Turning this part by hand sets the stone pressure of a cylinder hone. It is the grip round a threaded steel insert, 12.5 mm across and 8 mm long, which has a hexagon band 13 mm across flats over its middle 4 mm. Both end faces of the insert must stay bare, as they meet the stops. Taking the insert's front face as datum, a coil spring 23 mm outside and 17.4 mm inside seats 1.5 mm behind it and pushes rearward with up to 320 N; a 14 mm clip may touch that face, and the next part ahead comes within 9.5 mm with its body and 2 mm with its 12.5 mm neck. Turning takes about 0.75 N m at full load, with oily fingers. The tool makes 20,000 of these necessary each year.

At 0.75 N m a 30 mm rim asks for 25 N each from finger and thumb, which oily fingers can manage on ribs. So the rim is 30 mm across and 8.5 mm long, with 48 ribs cut by shallow vee grooves.

I mould it in PA6-GF30 straight round the insert, whose hexagon locks it against turning and pulling. A boss 18 mm across surrounds the steel and leaves both its ends bare.

The spring stands in a recess 24.5 mm wide and 6.5 mm deep, which keeps it centred. The rim reaches 5 mm ahead of the insert, well short of the next part's body. The recess floor is 2 mm thick and joins the boss right beside the coils, so 320 N shears it by only 320 / (π × 18 × 2) = 2.8 MPa. Rim and boss are each about 2.75 mm thick, apart from the hexagon's corners, so the walls cool evenly.

The model, in CadQuery:

```python
"""Tension nut.

z = 0 is the rim's front end, 5 mm ahead of the insert's front face, and z runs rearward.
NUT_X, INSERT_X and SOCKET_X are stations along the tool's axis.
"""

from math import cos, radians, tan
import cadquery as cq

EDGE = 0.5  # broken edges
DRAFT = 1  # degrees, on the mouldings
ROOT_ROUND = 0.6
RIB_DEPTH = 0.4
RIB_GAP = 1.2
SOCKET_X = 67
SPIGOT_D = 16.8
NUT_X, NUT_D, NUT_L, NUT_RIBS = 54, 30, 8.5, 48
RECESS_D, RECESS_DEPTH, BOSS_D = 24.5, 6.5, 18  # the spring's seat
INSERT_L, INSERT_D, BAND_AF, BAND_L = 8, 12.5, 13, 4
INSERT_X = SOCKET_X - INSERT_L


def slope(length, angle=DRAFT):
    return length * tan(radians(angle))


def grip_grooves(diameter, count, start, length):
    """The vee grooves between the ribs of a moulded grip; they deepen with the draft."""
    root, mouth = diameter / 2 - RIB_DEPTH, diameter / 2 + RIB_DEPTH
    vee = cq.Wire.makePolygon(
        [cq.Vector(root, 0, start), cq.Vector(mouth, -RIB_GAP, start), cq.Vector(mouth, RIB_GAP, start)],
        close=True,
    )
    run = length + EDGE
    groove = cq.Solid.extrudeLinear(vee, [], cq.Vector(-slope(run, 1.5 * DRAFT), 0, run))
    return cq.Workplane("XY").polarArray(0, 0, 360, count).eachpoint(groove)


front = INSERT_X - NUT_X
back = front + INSERT_L

nut = (
    cq.Workplane("XZ")
    .polyline([
        (INSERT_D / 2, front),
        (SPIGOT_D / 2 - EDGE, front),
        (SPIGOT_D / 2, RECESS_DEPTH),
        (RECESS_D / 2, RECESS_DEPTH),
        (RECESS_D / 2 + slope(RECESS_DEPTH), 0),
        (NUT_D / 2, 0),
        (NUT_D / 2 - slope(NUT_L), NUT_L),
        (BOSS_D / 2 + slope(INSERT_L), NUT_L),
        (BOSS_D / 2, back),
        (INSERT_D / 2, back),
    ])
    .close()
    .revolve(360, (0, 0, 0), (0, 1, 0))
)

# the roots at the recess floor and around the boss
reach = RECESS_D / 2 + EDGE
nut = nut.edges(
    cq.selectors.BoxSelector(
        (-reach, -reach, RECESS_DEPTH - EDGE), (reach, reach, NUT_L + EDGE), boundingbox=True
    )
).fillet(ROOT_ROUND)

nut = nut.cut(grip_grooves(NUT_D, NUT_RIBS, 0, NUT_L))

# the insert's hexagon band carries torque and thrust
band = (
    cq.Workplane("XY", origin=(0, 0, front + INSERT_L / 2))
    .polygon(6, BAND_AF / cos(radians(30)))
    .extrude(BAND_L / 2, both=True)
)

result = nut.cut(band)
```
